Two covers, front and rear, enclose a robot's chassis and meet above the wheels; 1,000 a year. Datum: the floor midway between the wheels. The base plate is a 544 mm disc cut to 488 mm across, top at 26 mm. The wheels are 135 mm in diameter, axle at 67.5 mm, between 218 and 248 mm out; they rise 3.8 mm. Posts 81 mm fore and aft of the axle have M4 threads in their tops, 220 mm out and 182 mm up, and in their sides, 244 mm out and 71 mm up. Lift posts and cables rise through the middle, within 183 mm of the centre line. Each cover slides off endways under a strip 188 mm up. It carries a curved panel, 478 mm wide, 64 to 175 mm up, whose recesses reach inward within 186 mm of the centre line, 70 to 163 mm up. Two M4 screws with nuts hold the panel, pointing out from the datum's upright axis 74 mm up, at 45° either side of the centre line.

Because the posts are symmetrical, one moulding turned about serves both ends, and 1,000 shots a year share one tool. It is ABS with a 4 mm wall, painted.

The outside is a 280 mm radius with flats 498 mm apart, drafted 1°. The top ends at 186 mm, so the shell slides out 2 mm below the strip. The wheel arch has a 72 mm radius centred 2 mm above the axle: 6.5 mm over the tyre at rest, and about 2.6 mm when the wheel is fully up.

The panel sits in a 2 mm rebate with a window behind it. One slide in the mould forms both, and the ledge below falls 5° outward to free it. The part lies tilted 2.5° in the tool, so that cavity and core shut at an angle along the seam. Screw holes are drilled afterwards.

The model, in CadQuery:

```python
"""Chassis shell."""

import math
import cadquery as cq


def sin(degrees):
    return math.sin(math.radians(degrees))


def cos(degrees):
    return math.cos(math.radians(degrees))


def tan(degrees):
    return math.tan(math.radians(degrees))


SIDES = (1, -1)
DOWN = (0, 0, -1)
CLEAR = {3: 3.4, 4: 4.5, 5: 5.5, 6: 6.6, 8: 9, 10: 11}
DRAFT, BOSS_DRAFT = 1, 0.5  # of the mouldings
SHELL_R, SHELL_HALF, SHELL_CORNER = 280, 249, 50
SHELL_BOTTOM, SHELL_TOP, SHELL_WALL, SHELL_EDGE = 26, 186, 4, 9
CREASE_Z, CREASE_R, FACET_ANGLE = 174, 700, 35  # the bevel over each wheel rises from an arched crease, and blends into the top
ARCH_R, ARCH_RAISE = 72, 2  # the arch's centre lies above the axle: the tyre keeps 2.6 from it on the bump stop
SEAM, BAND_PROUD = 0.6, 0.4
SHELL_SCREW_Y, SHELL_SCREW_Z, SHELL_TOP_SCREW_X = 81, 71, 220
PANEL_HALF, PANEL_BOTTOM, PANEL_TOP, PANEL_CORNER = 239, 64, 175, 20
PANEL_REBATE = 2
PANEL_SCREW_ANGLE, PANEL_SCREW_Z = 45, 74
WINDOW_HALF, WINDOW_BOTTOM, WINDOW_TOP = 188, 67, 166  # behind each panel
SLIDE_DIP, LEDGE_FALL = 2.5, 5  # rebate and window are drawn by a slide that leaves a little downward, so the ledge under each panel falls outward
SLIDE_WAY = cq.Vector(0, -cos(SLIDE_DIP), -sin(SLIDE_DIP))
SKIRT_HALF = 212
SKIRT_APEX = 256
SKIRT_ARC = 490
SKIRT_CORNER = 76
COLLAR_INSET = 24
WHEEL_D = 135
AXLE_Z = WHEEL_D / 2


def drill(point, along, d, depth):
    """The room of a hole that starts at the point."""
    return cq.Workplane(cq.Plane(origin=point, normal=along)).circle(d / 2).extrude(depth)


def plan(half, apex, arc, corner, inset):
    """A plan with flat sides and arched ends, set in by inset."""
    outline = cq.Sketch().rect(2 * (half - inset), 3 * apex)
    for y in {arc - apex, apex - arc}:
        outline = outline.push([(0, y)]).circle(arc - inset, mode="i")
    return outline.reset().vertices().fillet(corner - inset).reset()


def shell_plan(inset):
    return plan(SHELL_HALF, SHELL_R, SHELL_R, SHELL_CORNER, inset)


def skirt_plan(inset):
    return plan(SKIRT_HALF, SKIRT_APEX, SKIRT_ARC, SKIRT_CORNER, inset)


def shell_radius(z):
    return SHELL_R - (z - SHELL_BOTTOM) * tan(DRAFT)


def shell_half(z):
    return SHELL_HALF - (z - SHELL_BOTTOM) * tan(DRAFT)


def facet_x(y, z, wall):
    """On the bevel over the right wheel, set in by wall: a cone about an axis across the robot."""
    above = math.hypot(y, z - CREASE_Z + CREASE_R) - CREASE_R
    return shell_half(CREASE_Z) - above * tan(FACET_ANGLE) - wall / cos(FACET_ANGLE)


def shell_body(wall):
    """Both chassis shells as one solid; with a wall, the room inside them."""
    below = 1 if wall else 0
    low, high = [(facet_x(0, z, wall), z) for z in (CREASE_Z - 20, CREASE_Z + 80)]
    across = CREASE_Z - CREASE_R
    body = (
        cq.Workplane("XY", origin=(0, 0, SHELL_BOTTOM - below))
        .placeSketch(shell_plan(wall - below * tan(DRAFT)))
        .extrude(SHELL_TOP - wall - SHELL_BOTTOM + below, taper=DRAFT)
    )
    for side in SIDES:
        bevel = (
            cq.Workplane("XZ")
            .polyline([(side * low[0], low[1]), (side * low[0], high[1]), (side * high[0], high[1])])
            .close()
            .revolve(60, (0, across), (1, across))
            .rotate((0, 0, across), (1, 0, across), -30)
        )
        body = body.cut(bevel)
    return body.faces(">Z").edges().fillet(SHELL_EDGE - wall)


def shell_cone(inset):
    """The round end of the chassis, set in by inset."""
    low, high = SHELL_BOTTOM - 60, SHELL_TOP + 60
    return cq.Workplane(obj=cq.Solid.makeCone(shell_radius(low) - inset, shell_radius(high) - inset, high - low, cq.Vector(0, 0, low)))


def panel_window():
    outline = (
        cq.Workplane("XZ", origin=(0, -SHELL_R, (WINDOW_BOTTOM + WINDOW_TOP) / 2))
        .rect(2 * WINDOW_HALF - 12, WINDOW_TOP - WINDOW_BOTTOM - 12)
        .offset2D(6)
    )
    return cq.Workplane(obj=cq.Solid.extrudeLinear(outline.val(), [], SLIDE_WAY * (-SHELL_R / 2)))


def panel_rebate():
    """The room for an end panel in its shell."""
    floor = shell_radius(PANEL_BOTTOM) - PANEL_REBATE
    bottom = PANEL_BOTTOM - 1
    ledge = cq.Solid.makeCone(floor + 1 / tan(LEDGE_FALL), floor, 1, cq.Vector(0, 0, bottom))
    return (
        cq.Workplane("XZ", origin=(0, -100, (bottom + PANEL_TOP) / 2))
        .rect(2 * PANEL_HALF, PANEL_TOP - bottom)
        .extrude(SHELL_R)
        .edges("|Y")
        .edges(">Z")
        .fillet(PANEL_CORNER)
        .cut(shell_cone(PANEL_REBATE))
        .cut(cq.Workplane(obj=ledge))
    )


PANEL_SCREW_WAYS = [(side * sin(PANEL_SCREW_ANGLE), -cos(PANEL_SCREW_ANGLE), 0) for side in SIDES]


def on_panel(way, inset):
    r = shell_radius(PANEL_SCREW_Z) - inset
    return (way[0] * r, way[1] * r, PANEL_SCREW_Z)


def shell_blank():
    """The chassis with the band that runs below its panels."""
    band = (
        cq.Workplane("XY", origin=(0, 0, SHELL_BOTTOM))
        .placeSketch(shell_plan(-BAND_PROUD))
        .extrude(PANEL_BOTTOM - SHELL_BOTTOM, taper=DRAFT)
    )
    return shell_body(0).union(band)


def shell_parting():
    """What lies beyond the rear shell's seam and wheel arches."""
    arch_z = AXLE_Z + ARCH_RAISE
    spring = (-ARCH_R * cos(2), arch_z + ARCH_R * sin(2))
    return (
        cq.Workplane("YZ")
        .polyline([
            (-SEAM, SHELL_TOP + 1),
            (-SEAM - (SHELL_TOP - AXLE_Z) * tan(BOSS_DRAFT), AXLE_Z),
            (0, 0),
            (2 * SHELL_R, 0),
            (2 * SHELL_R, SHELL_TOP + 1),
        ])
        .close()
        .extrude(2 * SHELL_R, both=True)
        .moveTo(0, arch_z + ARCH_R)
        .lineTo(0, 0)
        .lineTo(spring[0] - spring[1] * tan(2), 0)
        .lineTo(*spring)
        .threePointArc((-ARCH_R * cos(46), arch_z + ARCH_R * sin(46)), (0, arch_z + ARCH_R))
        .close()
        .extrude(2 * SHELL_R, both=True)
    )


def shell_moulding():
    """The rear shell as it leaves the mould; turned about, it is the front one."""
    collar = (
        cq.Workplane("XY", origin=(0, 0, SHELL_TOP - 10))
        .placeSketch(skirt_plan(COLLAR_INSET))
        .extrude(20, taper=3)
    )
    return (
        shell_blank()
        .cut(shell_body(SHELL_WALL))
        .cut(collar)  # the posts rise through here
        .cut(shell_parting())
        .cut(panel_rebate())
        .cut(panel_window())
    )


def make_chassis_shell():
    shell = shell_moulding()
    for side in SIDES:
        shell = shell.cut(drill((side * (SHELL_HALF + 1), -SHELL_SCREW_Y, SHELL_SCREW_Z), (-side, 0, 0), CLEAR[4], 10))
        shell = shell.cut(drill((side * SHELL_TOP_SCREW_X, -SHELL_SCREW_Y, SHELL_TOP), DOWN, CLEAR[4], 10))
    for way in PANEL_SCREW_WAYS:
        shell = shell.cut(drill(on_panel(way, 10), way, CLEAR[4], 12))
    return shell


result = make_chassis_shell()
```
